- Lines a slot in a carbon floor plate where six motor leads rise to a speed controller, and holds them in line with its solder holes.
- Datum: centre of the slot at the plate's top face; x points outboard.
- Slot: 24.4 mm along y, 4.4 mm wide, round ends, through 3 mm of carbon. Its edges are sharp and conduct.
- Leads: 2 mm over the insulation, at x = 0, on a 3.9 mm pitch centred on y = 0. They carry 25 V and up to 42 A in bursts.
- The board's underside is 5.2 mm above the plate. The body's side wall stands at about x = 3.5.
- Load: vibration, and the push of threading the leads from below.
- 600 a year, two to a craft.

Bare carbon would cut into the leads and could short them, so the lining must insulate and leave no edge exposed. PA12 does that. Printed from powder, this small shape needs no mould at 600 a year.

The body is 24.2 x 4.2 mm, 0.1 mm clear of the slot all round for glue, and goes the full 3 mm through the plate. Six 2.3 mm holes on the 3.9 mm pitch let a 2 mm lead slide up and still stand under its solder hole. They leave 0.95 mm of nylon at each long side and 1.6 mm between holes.

The glue holds the comb against leads pushed up from below. Until it has set, the comb needs a stop that keeps it from dropping through. A 1.2 mm flange on the outboard side rests on the plate. It reaches to x = 3.3, just short of the side wall, so it also backs that wall if it is pressed in. Above the flange 4 mm stay free below the board.

The model, in CadQuery:

```python
"""Lead comb. Lines a slot of the main plate and stands six tinned leads on the pitch of the speed controller's holes; its flange backs the pod's wall"""

import cadquery as cq

PLATE_T = 3
LEAD_D = 2
COMB, COMB_FLANGE = (4.4, 24.4), (3.3, 1.2)  # its slot in the main plate; how far its flange reaches outward, and how high
PHASE_PITCH = 3.9

(width, length), (reach, height) = COMB, COMB_FLANGE
flange = (
    cq.Workplane("XY")
    .box(reach + width / 2 - 0.1, length, height, centered=(False, True, False))
    .translate((-(width / 2 - 0.1), 0, 0))
)

result = (
    cq.Workplane("XY")
    .slot2D(length - 0.2, width - 0.2, 90)
    .extrude(-PLATE_T)
    .union(flange)
    .faces(">Z")
    .workplane(origin=(0, 0, 0))
    .rarray(PHASE_PITCH, PHASE_PITCH, 1, 6)
    .hole(LEAD_D + 0.3)
)
```
